Water and stone slurry run down the outside of a machine pedestal, straight onto the top edge of a removable access panel. Something above the panel has to throw the water clear.

Datum: middle of the panel's top edge, on the wall's outer face.
- The panel is 470 mm wide and 3 mm thick, lies flat on the wall and is pulled straight off toward the operator. Nothing may stand in its way.
- The wall is flat for 268 mm to each side of the datum, then bends away.
- Water must leave at least 20 mm in front of the wall and beyond both ends of the panel.
- No load but an occasional knock.
- 40 needed each year.

One bend does this job. A strip of 3 mm S235 is laser cut and folded so that a 22 mm flange lies on the wall and a lip slopes down and outward. 3 mm is easy to weld to the wall and stands a knock.

The strip is 530 mm long: 30 mm past the panel at each end, and still 3 mm inside the flat part of the wall, so the flange lies flat over its whole length.

The lip's edge stands 30 mm from the wall, and the lip falls 14 mm over its last 27 mm. Water runs to the edge and drips there, well in front of the panel's face. The bend line is placed 20 mm above the panel, so the lowest point of the lip is still about 3 mm above the panel's edge. The panel comes straight out underneath.

The model, in CadQuery:

```python
"""Drip ledge. z = 0 lies on the wall. y points up; y = 0 is the bend line, 20 mm above the panel's top edge."""

import math
import cadquery as cq

LEDGE_WIDE, LEDGE_OUT, COVER = 530, 30, 3

thick, radius = COVER, 4
x = LEDGE_WIDE / 2

angle = math.atan2(LEDGE_OUT - COVER, 14)
corner = -thick * math.tan(angle / 2)  # outer sharp corner of the bend

profile = [
    (22, COVER),
    (0, COVER),
    (-14, LEDGE_OUT),
    (-14 - thick * math.sin(angle), LEDGE_OUT - thick * math.cos(angle)),
    (corner, COVER - thick),
    (22, COVER - thick),
]

result = (
    cq.Workplane("YZ")
    .polyline(profile)
    .close()
    .extrude(x, both=True)
    .edges(cq.selectors.NearestToPointSelector((0, 0, COVER)))
    .fillet(radius)
    .edges(cq.selectors.NearestToPointSelector((0, corner, COVER - thick)))
    .fillet(radius + thick)
)
```
